The gear case of a scrubbing unit is packed with grease and needs a lid that also steadies two idler pins. Positions are from the midpoint between the two roller axes and from the plane of the case's rim. The rim is about 2 mm wide; its outline is 132 mm wide, from 20 below to 91.5 above, with lower corners cut at 30 degrees to ride over bumps. The 8 mm pins stand 19.5 to each side, 32.2 up, and end 3 mm beyond the rim. Their bearings end 0.5 mm inside it, with inner rings 12.5 mm across. M4 screws come through at 56 to each side, 27 up, in bosses 9.2 mm across that end level with the rim. Each pin may push sideways with 280 N. Outside there is water and detergent, a drive wheel whose tyre turns 5.5 mm beyond the rim, and a fixed cover 8 mm beyond it. 3,000 a year.

Pins held at one end only would tilt under the gears, so the lid has to be a bearing plate too. I mould it in PA6-GF30 as a 3 mm plate with the rim's outline.

Two 8.1 mm holes slip over the pins. Round each, a pad 12 mm across stands 0.4 mm inward. It leaves the bearing 0.1 mm of end play and touches only the inner ring. With the pad the plastic is 3.4 mm thick, but the pin's end is chamfered, so 2.6 mm carry it: 280 / (8 × 2.6) = 13 MPa.

The screw holes are countersunk, so nothing stands out toward the tyre, which turns 2.5 mm from the lid, or toward the neighbouring cover. The flat rim and the ends of the two screw bosses are sealed with liquid gasket. The pin holes go right through with 0.1 mm of play, which alone would let water in and grease out past the sealed rim. The pins end flush with the lid, so a closed end over them would stand out toward the tyre. Instead, once the lid is screwed down, the pins' ends are wiped free of grease and the groove round each chamfer, 0.8 mm deep, is filled flush with the same gasket. Whoever takes the lid off renews it there as on the rim.

Two screws are few for this outline. The top edge lies 64 mm above them and relies on the plate's stiffness and the sealant, so grease leakage has to be tested.

The model, in build123d:

```python
"""Gear cover. x and y start midway between the roller axes, with y up; z points outward, and the case's rim lies at z = 176.5."""

import math
from build123d import *

CUT = Mode.SUBTRACT
Z = Vector(0, 0, 1)
CLEAR = {3: 3.4, 4: 4.5, 5: 5.5, 6: 6.6}  # clearance holes; a tapped hole has its thread's size
JOURNAL = 8
BEARING_W = 7
MOP_GAP = 64
HOOD_PORTS = [(-56, 27), (56, 27)]
MODULE, DRIVE_TEETH, IDLER_TEETH, GEAR_W, GEAR_X = 1.5, 20, 26, BEARING_W, 169
IDLER_U, MESH = MODULE * IDLER_TEETH / 2, MODULE * (DRIVE_TEETH + IDLER_TEETH) / 2
IDLER_V = math.sqrt(MESH**2 - (MOP_GAP / 2 - IDLER_U) ** 2)
GEARS = [(-MOP_GAP / 2, 0), (-IDLER_U, IDLER_V), (IDLER_U, IDLER_V), (MOP_GAP / 2, 0), (-IDLER_U, IDLER_V + MESH)]  # front mop, idlers, rear mop, motor
SKID_V = -20  # the end plates run 8 mm over the floor, and rise at 30 degrees to both ends
SKID = [(-66, -3.5, 6), (-37.4, SKID_V, 18), (37.4, SKID_V, 18), (66, -3.5, 6)]
GEAR_CASE = [*SKID, (66, 40, 12), (6, 91.5, 24), (-47, 91.5, 24), (-66, 40, 12)]
CASE_X = GEAR_X + GEAR_W + 0.5


def outline(corners, on=Plane.XY):
    """A face through (u, v) or (u, v, corner radius)."""
    face = Face(Wire.make_polygon([c[:2] for c in corners]))
    for c in corners:
        if len(c) > 2 and c[2]:
            face = face.fillet_2d(c[2], [face.vertices().sort_by_distance((*c[:2], 0))[0]])
    return on * face


def plan(z):
    return Plane.XY.offset(z)


def slab(corners, on, way):
    return Solid.extrude(outline(corners, on), way)


def rod(d, at, way, d_end=None):
    """A cylinder or cone from a point along a vector."""
    on = Plane(Vector(at), z_dir=way)
    return Solid.make_cylinder(d / 2, way.length, on) if d_end is None else Solid.make_cone(d / 2, d_end / 2, way.length, on)


def turned(profile, axis=Axis.Z, angle=360):
    """A solid of revolution from (radius, height) corners."""
    face = outline(profile, Plane.XZ)
    body = Solid.revolve(face, angle, Axis.Z)
    return body if axis == Axis.Z else body.moved(Location(Plane(axis.position, z_dir=axis.direction)))


def join(*solids):
    add(list(solids))


def cut(*solids):
    add(list(solids), mode=CUT)


def holes(d, points, way):
    """Holes through the points, as far each way as the vector is long."""
    cut(*[rod(d, Vector(p) - way, way * 2) for p in points])


def at_z(points, z):
    return [(x, y, z) for x, y in points]


def sunk_profile(size):
    head, r = 1.12 * size, CLEAR[size] / 2
    return [(head, 1), (head, 0), (r, r - head), (r, -12)]


def countersunk(size, at, way):
    """For an ISO 10642 head that comes from that way."""
    return turned([(0, 1), *sunk_profile(size), (0, -12)]).moved(Plane(Vector(at), z_dir=way).location)


with BuildPart() as cover:
    join(slab(GEAR_CASE, plan(CASE_X), Z * 3), *[rod(12, (*p, CASE_X), -Z * 0.4) for p in GEARS[1:3]])
    holes(JOURNAL + 0.1, at_z(GEARS[1:3], CASE_X), Z * 5)  # the idlers' pins are borne at both ends; liquid gasket fills the groove round their chamfers
    cut(*[countersunk(4, (*p, CASE_X + 3), Z) for p in HOOD_PORTS])

result = cover.part
```
